Sixteen feet carry the floor track of a robot, 4,800 a year. Each one stands out sideways from the track's lower steel box section and takes its load to the floor.

Requirements, measured from the box's upright outer wall and the foot's middle:
- The foot joins the wall with its underside 12 mm above the bottom of the box.
- An M20 jacking bolt, 45 mm out and 28 mm to one side, bears on a floor pad and is turned from above. It carries up to 20 kN.
- An M16 floor stud, 45 mm out and 28 mm to the other side, holds the foot down. Studs are set by hand in concrete.
- Two upright gussets, 15 mm thick, stand on the foot from 55 to 70 mm either side of the middle and reach 76 mm out.

The load acts 45 mm from the wall, so the foot is a short cantilever: 20 kN × 45 mm = 900 Nm. A plate 150 mm wide and 20 mm thick has a section modulus of 10,000 mm³ and would see 90 MPa even without its gussets. S235 is enough, and it welds well to the box.

The width leaves 5 mm outside each gusset for a weld. At 80 mm long the plate also runs 4 mm past their ends.

The jacking bolt turns in a thread in the plate itself, as 20 mm gives one full diameter of engagement. The stud's hole is 24 mm, which leaves 4 mm all round. A stud set by hand can easily stand 3 mm off, and a 17.5 mm hole, with only 0.75 mm all round, would miss it by over 2 mm. The stud's nut needs a washer 36 mm across and 6 mm thick to bridge the hole, and this is asked of the track's designer. With the stud 3 mm off, the washer still laps the hole's edge by 3 mm and stays 6 mm clear of the gusset. Washer and nut are 21 mm high together, and the stud ends 25 mm above the foot. With so plain an outline, laser cutting needs no tool. Both holes are then made in a jig, since one must be threaded. The corners are rounded by 3 mm.

The part in CadQuery (millimetres):

```python
"""Foot plate."""

import cadquery as cq

JACK_SPOT = (45, -28)
ANCHOR_SPOT = (45, 28)

result = (
    cq.Workplane("XY")
    .box(80, 150, 20, centered=(False, True, False))
    .edges("|Z")
    .fillet(3)
    .faces(">Z")
    .workplane(origin=(0, 0, 20))
    .pushPoints([JACK_SPOT])
    .hole(20)
    .faces(">Z")
    .workplane(origin=(0, 0, 20))
    .pushPoints([ANCHOR_SPOT])
    .hole(24)  # 4 all round the M16 stud, which is set by hand
)
```
